The side of a robot's wrist holds two trains of gears in grease. Design the lid that closes them in. Datum: the tilt axis on the wrist's machined side face, x toward the gripper; sizes in mm.

- Eight M6 threads at (−190, ±37), (−100, ±67.5), (0, ±91) and (79, ±45.5).
- The face is a disc of R100 round the datum, running by tangents into a square nose at x = −200, 92 wide. A bore of Ø156 opens in it round the datum.
- Largest gear: R65 at x = 0. Others: R29 at x = −90 and R30 at x = −145. They stand up to 41 off the face.
- Shaft ends and one screw head reach 51.
- A flange of Ø85 at x = −145, with screws, stands 10 high.
- Keep 5 clear of all that turns, and stay within 75 of the face.
- The grease is changed through an M8 nipple and an M12 plug. Splashes stay out, grease stays in.
- 400 a year.

A deep shell that follows three gears suits sand casting: the core makes the room, and 400 a year wouldn't pay for a die. A356 keeps it light at the end of the arm.

The dome is two arcs with tangents, R76.5 round the large gear and R49.5 at the small end, with 1.5° of draft. Walls are 5.5 mm at their foot and the roof 5, which leaves about 5 mm round the large gear. At 62 mm high, the inside clears the tallest screw head by 6.

A 10 mm rim follows the wrist's face and takes the eight screws, with spot faces that leave 8 mm under their heads. The joint face is milled and holds an O-ring in a groove 1.6 deep, which runs round the gear room inside the screws, and 2.75 mm outside the edge of the Ø156 bore.

The raw core would come too near the Ø85 flange, so a recess of Ø90 × 12 is cut there. Both grease ports sit in the roof, with bosses inside that add 4 mm for their threads.

The part in FreeCAD (millimetres):

```python
"""Gear cover."""

import math
import FreeCAD as App
import Part
from FreeCAD import Vector

FOREARM_LENGTH = 968
DRAFT = 1.5
STOCK = 3
SPOT_STOCK = 2
GROOVE_DEPTH = 1.6
CLEARANCE = {4: 4.5, 5: 5.5, 6: 6.6, 8: 9, 10: 11, 12: 13.5, 16: 17.5}
SINK = {4: 8, 5: 10, 6: 11, 8: 14, 10: 17, 12: 20, 16: 26}
PLUG_SEAT = 20
PZ = Vector(0, 0, 1)

WRIST_MODULE = 2
NECK_FLANGE = (747, 767)
SMALL_TEETH = 28
IDLER_TEETH = 27
LARGE_TEETH = 63
IDLER_SPAN = WRIST_MODULE * (LARGE_TEETH + IDLER_TEETH) / 2
SIDE_SPAN = IDLER_SPAN + WRIST_MODULE * (IDLER_TEETH + SMALL_TEETH) / 2
NECK_FACE = NECK_FLANGE[1] - FOREARM_LENGTH
WRIST_RING_R = 100
WRIST_NOSE = (NECK_FACE + 1, 46, 9)
GEAR_COVER_SPOTS = [(x, s * z) for x, z in ((-190, 37), (-100, 67.5), (0, 91), (79, 45.5)) for s in (1, -1)]
GEAR_COVER_RIM, GEAR_COVER_DOME, GEAR_COVER_WALL, GEAR_COVER_HEIGHT, GEAR_COVER_ROOF, GEAR_COVER_GROOVE = 8, (49.5, 76.5), 5.5, 62, 5, (48, 82)
CARTRIDGE_ROOM = (90, 12)  # diameter and depth of the recess round the Ø85 flange and its screws
# holes: spots, diameter, depth, (diameter, height) of the sink above the spots
GEAR_COVER_HOLES = ([(x, y, GEAR_COVER_RIM) for x, y in GEAR_COVER_SPOTS], CLEARANCE[6], GEAR_COVER_RIM, (SINK[6], SPOT_STOCK))
PORT_BOSS = 4  # inside the roof, for the threads of the grease ports
GEAR_COVER_INLET = ([(-115, 20, GEAR_COVER_HEIGHT - 1)], 8, GEAR_COVER_ROOF + PORT_BOSS - 1, (14, 1))
GEAR_COVER_OUTLET = ([(45, 0, GEAR_COVER_HEIGHT - 1)], 12, GEAR_COVER_ROOF + PORT_BOSS - 1, (PLUG_SEAT, 1))
LID_GROOVE_WIDTH = 2.5


def outline(circles, z):
    """A wire round circles of (x, y, radius), given anticlockwise, and their tangents."""
    normals = []
    for (x1, y1, r1), (x2, y2, r2) in zip(circles, circles[1:] + circles[:1]):
        dx, dy = x2 - x1, y2 - y1
        normals.append(math.atan2(dy, dx) - math.acos((r1 - r2) / math.hypot(dx, dy)))
    edges = []
    for i, (x, y, r) in enumerate(circles):
        circle = Part.Circle(Vector(x, y, z), PZ, r)
        edges.append(Part.ArcOfCircle(circle, normals[i - 1], normals[i]).toShape())
        x2, y2, r2 = circles[(i + 1) % len(circles)]
        c, s = math.cos(normals[i]), math.sin(normals[i])
        edges.append(Part.LineSegment(Vector(x + r * c, y + r * s, z), Vector(x2 + r2 * c, y2 + r2 * s, z)).toShape())
    return Part.Wire(edges)


def loop(small, large):
    """Two circles; the large one is at the origin, the small one toward -x."""
    return [(0, 0, large), (-SIDE_SPAN, 0, small)]


def wrist_side():
    """The wrist's ring, and the rounded corners of a square nose."""
    (x, half, corner), r = WRIST_NOSE, WRIST_RING_R
    angle = math.atan2(half, x) - math.acos(r / math.hypot(x, half))
    cx = x + corner
    cy = (r - corner - cx * math.cos(angle)) / math.sin(angle)
    return [(0, 0, r), (cx, cy, corner), (cx, -cy, corner)]


def drafted(circles, height, edge, angle=DRAFT):
    """An outline drawn up from the parting, with draft and a rounded far edge."""
    inset = height * math.tan(math.radians(angle))
    top = height - STOCK
    upper = [(x, y, r - inset) for x, y, r in circles]
    solid = Part.makeLoft([outline(circles, -STOCK), outline(upper, top)], True, True)
    return solid.makeFillet(edge, [e for e in solid.Edges if abs(e.CenterOfMass.z - top) < 1e-3])


def drill(spots, d, depth, sink):
    """Tools for through holes with a sink above each spot."""
    tools = []
    for spot in spots:
        x, y, z = spot
        hole = Part.makeCylinder(d / 2, depth + 1, Vector(x, y, z - depth - 1))
        mouth = Part.makeCylinder(sink[0] / 2, sink[1] + 0.01, Vector(x, y, z))
        tools.append(hole.fuse(mouth))
    return tools


def face_groove(inner, outer):
    """An O-ring's groove between two outlines on z = 0."""
    inside, outside = [Part.Face(outline(c, 0)).extrude(PZ * GROOVE_DEPTH) for c in (inner, outer)]
    return outside.cut(inside)


def gear_cover_casting():
    rim_top = GEAR_COVER_RIM + SPOT_STOCK
    rim = drafted(wrist_side(), STOCK + rim_top, 1.5, 2)
    dome = drafted(loop(*GEAR_COVER_DOME), STOCK + GEAR_COVER_HEIGHT, 7)
    casting = rim.fuse(dome).removeSplitter()
    # a fillet where the dome meets the rim
    seam = [e for e in casting.Edges
            if abs(e.CenterOfMass.z - rim_top) < 1e-3 and e.distToShape(dome)[0] < 1e-3]
    return casting.makeFillet(2, seam)


def gear_cover_core():
    room = loop(*[r - GEAR_COVER_WALL for r in GEAR_COVER_DOME])
    roof = GEAR_COVER_HEIGHT - GEAR_COVER_ROOF
    core = drafted(room, STOCK + roof, 2.5, 1)
    for spots, d, depth, sink in (GEAR_COVER_INLET, GEAR_COVER_OUTLET):
        r = d / 2 + 4
        x, y = spots[0][:2]
        core = core.cut(Part.makeCone(r, r + 1, PORT_BOSS, Vector(x, y, roof - PORT_BOSS)))
    return core


part = gear_cover_casting().cut(gear_cover_core())

# Takes the stock off the cast face
part = part.cut(Part.makeBox(400, 300, 12, Vector(-250, -150, -12)))

part = part.cut(Part.makeCylinder(CARTRIDGE_ROOM[0] / 2, CARTRIDGE_ROOM[1], Vector(-SIDE_SPAN, 0, 0)))
part = part.cut(face_groove(*[loop(*[r + side * LID_GROOVE_WIDTH / 2 for r in GEAR_COVER_GROOVE]) for side in (-1, 1)]))
for holes in (GEAR_COVER_HOLES, GEAR_COVER_INLET, GEAR_COVER_OUTLET):
    for tool in drill(*holes):
        part = part.cut(tool)

result = part.removeSplitter()
Part.show(result)
```
